Needed: 5000 a year of a cover that closes one side of a pivot eye on a robot, where a pin passes through. It holds the bearing's outer ring in place and carries the lip seal.

Measured from the eye's face:
- the eye is bored 62 mm, and its face is at least 92 mm across;
- the outer ring's back lies 6 mm deep, with a shim of 0.5 mm (nominal), 55 x 61.8, on it;
- the bearing's cage needs the next 4 mm free, inside 55 mm;
- the seal is 45 x 55 x 7, on a 45 mm pin that turns;
- four M5 threads lie on a 75 circle;
- the neighbouring link passes 8 mm away.

Under peak load the tapered bearing pushes its outer ring outward with about 8 kN. The air is dusty.

One turned ring does all three jobs. Its spigot, 61.9 across, enters the bore by 5.5 mm and presses on the shim, so the shim's thickness sets the preload. Seal and cage room share one 55 mm bore, 10.5 deep. The seal lies against a 2 mm lip at the outer end and so leaves the cage its 4 mm. The lip's 49 mm opening clears the pin by 2 mm all round.

The flange is 88 across and 7 thick, which leaves 1 mm to the passing link. Screw heads cannot stand out there, so the four holes are countersunk. Each M5 takes 2 kN of the bearing's push, or about 140 MPa on its 14.2 mm² stress area.

C45 bar is stiff enough for the narrow spigot and turns well. The holes are drilled in a jig, and the cap is blackened.

CAD program (FreeCAD, mm):

```python
"""Small seal cap."""

import math
import FreeCAD as App
import Part
from FreeCAD import Vector

CLEARANCE = {3: 3.2, 4: 4.5, 5: 5.5, 6: 6.6, 8: 9, 10: 11, 12: 13.5, 20: 22}
COUNTERSINK = 2.24  # ISO 10642 head, in diameters
EDGE_BREAK = 0.5


def polar(radius, angle):
    return Vector(radius * math.cos(math.radians(angle)), radius * math.sin(math.radians(angle)), 0)


def circle(diameter, count, first=0.0):
    return [polar(diameter / 2, first + 360 * k / count) for k in range(count)]


# 32007 tapered roller bearings
outside = 62
collar = 45
seal, seal_width = 55, 7
cap, cap_height = 88, 7
bolts = circle(75, 4, 45)
screw = 5

CAGE_ROOM = 4
SHIM = 0.5
SPIGOT = 6

start = SHIM - SPIGOT
recess = CAGE_ROOM - SPIGOT + seal_width
opening = collar + 4


def spun(points):
    """A body of revolution about z from its half section (r, z)."""
    corners = [Vector(r, 0, z) for r, z in points]
    face = Part.Face(Part.makePolygon(corners + corners[:1]))
    body = face.revolve(Vector(0, 0, 0), Vector(0, 0, 1), 360)
    return Part.makeSolid(body.Shells[0])


# Outer and inner contour (r, z), with the edges broken
spigot_radius = (outside - 0.1) / 2
outer = [
    (spigot_radius - EDGE_BREAK, start),
    (spigot_radius, start + EDGE_BREAK),
    (spigot_radius, 0),
    (cap / 2 - EDGE_BREAK, 0),
    (cap / 2, EDGE_BREAK),
    (cap / 2, cap_height - EDGE_BREAK),
    (cap / 2 - EDGE_BREAK, cap_height),
]
inner = [
    (seal / 2 + EDGE_BREAK, start),
    (seal / 2, start + EDGE_BREAK),
    (seal / 2, recess),
    (opening / 2 + EDGE_BREAK, recess),
    (opening / 2, recess + EDGE_BREAK),
    (opening / 2, cap_height - EDGE_BREAK),
    (opening / 2 + EDGE_BREAK, cap_height),
]
piece = spun(outer + inner[::-1])

# What the drills take out
radius = CLEARANCE[screw] / 2
mouth = COUNTERSINK * screw / 2
tool = spun([(0, 0), (mouth, 0), (radius, radius - mouth), (radius, -cap_height - 1), (0, -cap_height - 1)])
drilled = [tool.translated(point + Vector(0, 0, cap_height)) for point in bolts]

result = piece.cut(drilled)
Part.show(result)
```
